- The user lifts a centrifuge rotor out by a round knob, and presses this button in the knob's centre with the thumb to release it. The button must be easy to spot and to press with gloves.
- Heights are from the knob's top face.
- The knob has a recess 24.5 mm wide and 8 mm deep. Its floor stops the button after 4 mm of travel.
- A plunger comes up through the floor and ends in an M4 thread, 8 mm long. Its shoulder is 4 mm above the knob's top at rest.
- A return spring, 9 mm across, stands on the recess's floor round the plunger. It is 12 mm long at rest and pushes on the button.
- The closed lid is 38 mm above the knob.
- Full travel takes about 18 N, an estimate to be tested.
- Cold, condensation and wiping with 70% ethanol.
- 3,000 a year.

The button is round and lightly loaded, so it is turned from 6061 bar. Green anodising, 10 µm thick, marks it out against the knob and protects it from the wet.

- **Body:** 24 mm across, with 0.25 mm a side in the recess. At rest its lower end sits 4 mm deep, which guides it and leaves exactly the 4 mm of travel above the floor.
- **Height:** it stands 18 mm above the knob, and still 14 mm when fully pressed, so a gloved thumb can push it all the way. The lid stays 20 mm clear.
- **Spring pocket:** 10 mm wide and 8 mm deep from below. It keeps the spring centred and holds all of it at full press, when the spring is 8 mm long.
- **Thread:** M4, 9.5 mm deep, in the pocket's end. The plunger's shoulder tightens against that face before its tip reaches the end of the thread.
- **Outside:** the top edge has a 1.5 mm chamfer, and two shallow grooves run round the side.

The model, in CadQuery:

```python
"""Button. The knob's top face is at z = 62."""

import cadquery as cq

BUTTON_SPRING = (9, 0.8, 12)
KNOB_SEAT = 54
KNOB_TOP = 62
PRESS = 4


def post(d, z0, z1):
    """A round post about z, from z0 to z1."""
    return cq.Workplane("XY", origin=(0, 0, z0)).circle(d / 2).extrude(z1 - z0)


def groove(r, z0, z1):
    return cq.Workplane("XY", origin=(0, 0, z0)).circle(r + 10).circle(r).extrude(z1 - z0)


BUTTON_D = 24
BUTTON_Z, BUTTON_TOP = KNOB_SEAT + PRESS, KNOB_TOP + 18
BUTTON_SEAT, BUTTON_TAP = KNOB_SEAT + BUTTON_SPRING[2], 9.5
BUTTON_GROOVES = [(BUTTON_D / 2 - 0.8, z, z + 2) for z in (KNOB_TOP + 6, KNOB_TOP + 11)]

button = post(BUTTON_D, BUTTON_Z, BUTTON_TOP).faces(">Z").edges().chamfer(1.5)
for sizes in BUTTON_GROOVES:
    button = button.cut(groove(*sizes))
button = (
    button
    .cut(post(10, BUTTON_SEAT - 10, BUTTON_SEAT))
    .cut(post(4, BUTTON_SEAT, BUTTON_SEAT + BUTTON_TAP))
    .cut(post(3.3, BUTTON_SEAT, BUTTON_SEAT + BUTTON_TAP + 2))
)

result = button
```
